A belt-drive shaft on a robot's slide ends in a ball bearing of 25 × 47 × 12 mm, and this part closes that end against oil mist and keeps the bearing in its seat. Bearing and shaft end both lie flush with a milled face, 110 mm across and sunk a few millimetres into a cast aluminium wall 14 mm thick. Only the bearing's outer ring, which is 40 mm inside, may be touched, since the inner ring and shaft turn at up to 625 rpm. It carries no more than the belts' slight side thrust, and 150 are made a year.

Everything here is round and lightly loaded, so I turn it from aluminium bar and paint it.

The flange is 100 mm across, which leaves 5 mm all round in the milled seat, and 6 mm thick. Its inner face lies flat on the wall and overlaps the bearing's outer ring. A recess 40 mm across and 3 mm deep keeps it off the inner ring and the shaft end.

That recess would leave only 3 mm in the middle, so a low boss, 50 mm across at its foot, brings the centre back to 8 mm. Four M5 screws on a 76 mm circle hold the cap. They sit well outside the 47 mm bearing seat, where the wall has its full 14 mm for thread.

CAD program (build123d, mm):

```python
"""Shaft cap."""

import math
from dataclasses import dataclass
from build123d import *

PITCH = {4: 0.7, 5: 0.8, 6: 1, 8: 1.25, 10: 1.5, 12: 1.75, 16: 2, 20: 2.5}
CLEARANCE = {4: 4.5, 5: 5.5, 6: 6.6, 8: 9, 10: 11, 12: 13.5, 16: 17.5}
COUNTERBORE = {4: 8, 5: 10, 6: 11, 8: 15, 10: 18, 12: 20, 16: 26}
DRILL_POINT = 0.3  # of the diameter, at 118 degrees
X, Y, Z = Vector(1, 0, 0), Vector(0, 1, 0), Vector(0, 0, 1)


def polar(r, angle):
    return r * math.cos(math.radians(angle)), r * math.sin(math.radians(angle))


def rounded(corners):
    """A face through corners (u, v) or (u, v, radius)."""
    corners = [c for k, c in enumerate(corners) if math.dist(c[:2], corners[k - 1][:2]) > 1e-6]
    points, bends = [Vector(*c[:2]) for c in corners], []
    for k, (p, c) in enumerate(zip(points, corners)):
        a, b = (points[k - 1] - p).normalized(), (points[(k + 1) % len(points)] - p).normalized()
        r, half = c[2] if len(c) > 2 else 0, math.radians(a.get_angle(b)) / 2
        bends.append((p + a * (r / math.tan(half)), p + (a + b).normalized() * (r / math.sin(half) - r), p + b * (r / math.tan(half))) if r else (p,))
    return joined(bends)


def joined(bends):
    edges = []
    for bend, after in zip(bends, bends[1:] + bends[:1]):
        edges += [Edge.make_three_point_arc(*bend)] if len(bend) == 3 else []
        edges += [Edge.make_line(bend[-1], after[0])] if (bend[-1] - after[0]).length > 1e-6 else []
    face = Face(Wire(edges))
    return face if face.normal_at().Z > 0 else joined([bend[::-1] for bend in bends[::-1]])


def chamfered(profile):
    """Corners (r, z) of a half section whose corners (r, z, chamfer) are broken."""
    out = []
    for k, (r, z, *c) in enumerate(profile):
        for other in (profile[k - 1], profile[(k + 1) % len(profile)]) if c else ((r, z),):
            step = c[0] / math.dist(other[:2], (r, z)) if c else 0
            out.append((r + (other[0] - r) * step, z + (other[1] - z) * step))
    return out


def half_section(profile):
    return Plane.XZ * rounded(chamfered(profile))


def facing(point, way):
    """The place whose z axis points along way."""
    return Plane(point, x_dir=Y if abs(Vector(way).X) > 0.9 else X, z_dir=way).location


def turned(profile, point=(0, 0, 0), way=Z):
    return facing(point, way) * Solid.revolve(half_section(profile), 360, Axis.Z)


def spots(axis, level, points):
    """Points (u, v) on the plane across x, y or z at that level."""
    return tuple(Vector({"x": (level, u, v), "y": (u, level, v), "z": (u, v, level)}[axis]) for u, v in points)


def ring(r, count, start=0, centre=(0, 0)):
    return [(centre[0] + u, centre[1] + v) for u, v in (polar(r, start + 360 * k / count) for k in range(count))]


@dataclass(frozen=True)
class Holes:
    """Equal holes whose mouths look along way. kind: drill, tap or ream; sink: diameter and depth of a counterbore."""
    points: tuple
    way: Vector
    d: float
    depth: float
    kind: str = "drill"
    through: bool = True
    sink: tuple = ()
    fine: float = 0

    @property
    def pitch(self):
        return self.fine or PITCH[self.d]

    @property
    def pilot(self):
        """Diameter and depth that are drilled."""
        if self.kind == "drill":
            return self.d, self.depth
        d, spare = (round(self.d - self.pitch + 0.001, 1), 3 * self.pitch) if self.kind == "tap" else (round(self.d - 0.15, 2), 2)
        return d, self.depth + spare * (not self.through)

    def solids(self):
        (d, depth), r = self.pilot, self.d / 2
        d = self.d if self.kind == "ream" else d
        top = [(0, 1), (self.sink[0] / 2, 1), (self.sink[0] / 2, -self.sink[1]), (r, -self.sink[1])] if self.sink else [(0, 1), (r, 1)]
        step = [(r, -self.depth), (d / 2, -self.depth)] * (self.kind == "tap")
        end = [(r, -depth - 1), (0, -depth - 1)] if self.through else [*step, (d / 2, -depth), (0, -depth - DRILL_POINT * d)]
        return [turned(top + end, p, self.way) for p in self.points]

    def seats(self, lift=0):
        """Where the heads of screws bear: on the counterbore's floor, or lift above the mouth."""
        return [facing(p + self.way * (lift - (self.sink[1] if self.sink else 0)), self.way) for p in self.points]

    def threads(self):
        return [{"male": False, "d": self.d, "pitch": self.pitch, "from": tuple(p), "to": tuple(p - self.way * self.depth)} for p in self.points]


def clear(points, way, m, depth, sunk=0):
    return Holes(points, way, CLEARANCE[m], depth, sink=(COUNTERBORE[m], sunk) if sunk else ())


def machine(*cuts):
    """Takes the cuts out of the part that is being built."""
    for cut in cuts:
        add(cut.solids(), mode=Mode.SUBTRACT)


def turned_piece(profile, *cuts):
    with BuildPart() as piece:
        revolve(half_section(profile), axis=Axis.Z)
        machine(*cuts)
    return piece.part


SHAFT_CAP = [(0, 3), (20, 3), (20, 0), (50, 0, 0.5), (50, 6, 1), (25, 6), (24, 11), (0, 11)]
SHAFT_CAP_HOLES = clear(spots("z", 6, ring(38, 4, 45)), Z, 5, 6)

result = turned_piece(SHAFT_CAP, SHAFT_CAP_HOLES)
```
